Each door lock is sold with two of these, so 200,000 are needed a year. They live in pockets, on a ring of 0.7 mm wire.

The lock, with depths from its face and x across the keyway from its centre:

1. The keyway is 6.7 × 2.2 mm and ends at 20.8 mm. Its floor, for the spine, is at x 3.35.
2. A rib in one side, 1.8 mm wide and 0.7 mm high, is centred at x 0.8.
3. The cover's opening is 9.2 mm wide; the depth stop is the face below it.
4. Five sprung wafers lie at depths 6, 8.5, 11, 13.5 and 16. The key's edge must hold them at x −2.39, −1.63, −2.39, −3.15 and −3.15.
5. Before the key enters, the wafers' edges stand 1.7 mm further towards the spine.
6. Fingers turn it with up to 0.3 N·m.

The key must lift five wafers to exact heights, so its edge and its depth stop matter most. It is blanked from 2 mm brass C260, its groove and cuts are milled, and it is nickel plated for the pocket.

The blade is 6.5 mm wide and 20.5 mm long, which stops 0.3 mm short of the keyway's end. Shoulders 8.8 mm wide pass the cover and land on the face.

Cuts of 0.76, 1.52 and 0.76 mm serve the first three wafers; the last two ride on the uncut edge. Each cut has a flat of about 1.2 mm, so a small error in depth does not move a wafer, and 30° flanks that let the key slide out.

The highest waiting wafer edge is at x 0.07. The tip is therefore set off centre, from x 0.6 to 1.4, with 45° slopes to lift each wafer.

The groove, 2 mm wide and 0.7 mm deep, takes the rib. With the spine on the floor, the blade's middle is at x 0.1, so a groove centred 0.8 mm from that middle, like the rib in the lock, would run from x −0.1 to 1.9 and touch the rib's wall at −0.1. A small error in its place could then hold the spine off the floor. The groove is therefore centred at 0.7 mm (FLUTE_AT) and runs from x −0.2 to 1.8, which leaves 0.1 mm on either side of the rib. A 21 mm round bow gives the fingers a grip, with a 5 mm eye for the ring.

The part in OpenSCAD (millimetres):

```openscad
// Key.

$fn = 96;

CODE = [1, 2, 1, 0, 0];  // steps cut into the key, from its shoulder on
CODE_STEP = 0.76;
FIRST_WAFER = 6;
WAFER_PITCH = 2.5;
WAFER_AT = [for (k = [0:len(CODE) - 1]) FIRST_WAFER + k * WAFER_PITCH];
KEY_T = 2;
BOW_D = 21;
BOW_AT = 15;
EYE_D = 5;
EYE_AT = 20.2;
SHOULDER_W = 8.8;
BLADE_W = 6.5;
BLADE_L = 20.5;
TIP_AT = 0.9;
TIP_W = 0.8;
CUT_FLANK = 30;
// the milled groove runs out past the shoulder; in the lock it centres on the rib, at x 0.8
FLUTE_W = 2;
FLUTE_DEPTH = 0.7;
FLUTE_AT = 0.7;
FLUTE_PAST = 1;
FLUTE_R = 6;
NECK_R = 1.5;  // fillet between neck and bow
eps = 0.01;

// Shoulder at y = 0, tip toward -y, spine at +x. Here x counts from the blade's middle,
// which is at x 0.1 in the lock when the spine is on the floor.
module key_blank() {
    x = BLADE_W / 2;
    near = TIP_AT - TIP_W / 2;
    far = TIP_AT + TIP_W / 2;
    linear_extrude(KEY_T) {
        polygon([[-x, BOW_AT], [-x, x + near - BLADE_L], [near, -BLADE_L], [far, -BLADE_L],
                 [x, x - far - BLADE_L], [x, BOW_AT]]);
        offset(r = -NECK_R) offset(delta = NECK_R) {
            translate([0, BOW_AT]) circle(d = BOW_D);
            translate([-SHOULDER_W / 2, 0]) square([SHOULDER_W, BOW_AT]);
        }
    }
}

// The cut stretch of the key's edge, from the shoulder toward the tip: a flat under each wafer.
function bitting() =
    let (
        cuts = [[FIRST_WAFER - WAFER_PITCH, 0], for (k = [0:len(CODE) - 1]) [WAFER_AT[k], CODE[k]]],
        flat = WAFER_PITCH - CODE_STEP / tan(CUT_FLANK),
        edge = [for (c = cuts, way = [1, -1]) [c[1] * CODE_STEP - BLADE_W / 2, way * flat / 2 - c[0]]],
        cut = [for (k = [0:len(edge) - 1]) if (edge[k][0] > -BLADE_W / 2) k]
    )
    [for (k = [cut[0] - 1:cut[len(cut) - 1] + 1]) edge[k]];

module eye() {
    translate([0, EYE_AT, -eps]) cylinder(d = EYE_D, h = KEY_T + 2 * eps);
}

module notches() {
    edge = bitting();
    outside = -BLADE_W / 2 - 1;
    translate([0, 0, -eps])
        linear_extrude(KEY_T + 2 * eps)
            polygon(concat(edge, [[outside, edge[len(edge) - 1][1]], [outside, edge[0][1]]]));
}

module flute() {
    translate([FLUTE_AT, 0, KEY_T - FLUTE_DEPTH + FLUTE_R])
        rotate([90, 0, 90])
            linear_extrude(FLUTE_W, center = true)
                hull()
                    for (y = [-BLADE_L - FLUTE_R, FLUTE_PAST])
                        translate([y, 0]) circle(r = FLUTE_R);
}

difference() {
    key_blank();
    eye();
    notches();
    flute();
}
```
